A robot's wrist swings on a pin between the two ears of an aluminium fork. The pin is 20 mm thick in one ear only. It runs on at 15 mm through two tapered roller bearings and stops inside the second ear. This part completes the pivot there.

Measured inward from that ear's outer face:

- The ear is 15 mm thick, with a 20 mm bore.
- The pin's 15 mm end stops at 6.2 mm. It has a 1 mm chamfer and a central M5 thread, 16 mm deep.
- The bearing stack's end face lies at 16.2 mm and must be clamped, whatever the stack's tolerance.

Further needs:

- Carry 5 kN across the axis from pin to ear when the arm hits a stop.
- Keep dirt out of the bore. The ear's face is 44 mm across.
- Can be removed from outside with one key.
- 300 a year.

The cap is a journal as well as a cover, because the pin's thin end doesn't touch the ear's bore. Its spigot is 19.96 mm outside and fills the whole 15 mm of the ear: 5,000 / (15 × 20) = 17 MPa. A 15.04 mm bore takes the pin's end over about 8.5 mm, which gives 39 MPa. Aluminium 6061-T6 bears both, and the piece is turned from bar.

The spigot is 16.8 mm long, 0.6 more than the distance to the bearing stack. So its end always clamps the bearings, and the brim stays clear of the ear. The bore is 11 mm deep for 10 mm of pin, so the pin can't bottom first.

The brim is 42 mm across and 4.5 thick and covers the bore. One M5 countersunk screw in the middle pulls the cap home and lies flush.

CAD program (FreeCAD, mm):

```python
"""Pivot cap. z = 0 is the spigot's end, on the bearing stack; z runs outward, and the ear's outer face lies at z = 16.2."""

import FreeCAD as App
import Part
from FreeCAD import Vector

LEAD = 0.5  # lead-in chamfers
PLAY = 0.04  # off the diameter of a pilot or journal
CLEAR = {3: 3.4, 4: 4.5, 5: 5.5, 6: 6.6, 8: 9, 10: 11}
CLAMP_GAP = 0.6  # left behind a clamped bearing stack, for its tolerances
FORK_W = 88
TONGUE_W = 56
PIVOT_BEARING_BORE = 15  # ISO 355: d
PIVOT_D, PIVOT_RECESS, NILOS = 20, 0.5, (34, 0.3)  # the cones lie this far inside the tongue's faces; sealing ring: outside, thickness
PIVOT_CAP_D = 42
PIVOT_CAP_T = 4.5


def turned(profile):
    """Revolves (radius, height) corners about the z axis."""
    points = [Vector(r, 0, z) for r, z in profile]
    half = Part.Face(Part.makePolygon(points + points[:1]))
    return half.revolve(Vector(0, 0, 0), Vector(0, 0, 1), 360)


def countersink(z, d):
    """For ISO 10642 heads."""
    return Part.makeCone(0, 1.12 * d, 1.12 * d, Vector(0, 0, z - 1.12 * d))


CONE_Y = TONGUE_W / 2 - PIVOT_RECESS  # the cones' outer faces, from the tongue's middle
PIVOT_STACK = FORK_W / 2 + CONE_Y + NILOS[1]
PIVOT_R = (PIVOT_D - PLAY) / 2
CAP_L = FORK_W - PIVOT_STACK + CLAMP_GAP  # its spigot clamps the inner rings while its brim stays clear of the fork
CAP_BORE = (PIVOT_BEARING_BORE + PLAY, 11)
CAP_PROFILE = [
    (CLEAR[5] / 2, CAP_BORE[1]),
    (CAP_BORE[0] / 2, CAP_BORE[1]),
    (CAP_BORE[0] / 2, LEAD),
    (CAP_BORE[0] / 2 + LEAD, 0),
    (PIVOT_R - LEAD, 0),
    (PIVOT_R, LEAD),
    (PIVOT_R, CAP_L),
    (PIVOT_CAP_D / 2, CAP_L),
    (PIVOT_CAP_D / 2, CAP_L + PIVOT_CAP_T - 1.5),
    (PIVOT_CAP_D / 2 - 1.5, CAP_L + PIVOT_CAP_T),
    (CLEAR[5] / 2, CAP_L + PIVOT_CAP_T),
]

cap = turned(CAP_PROFILE)
cap = cap.cut(countersink(CAP_L + PIVOT_CAP_T, 5))

result = cap
Part.show(result)
```
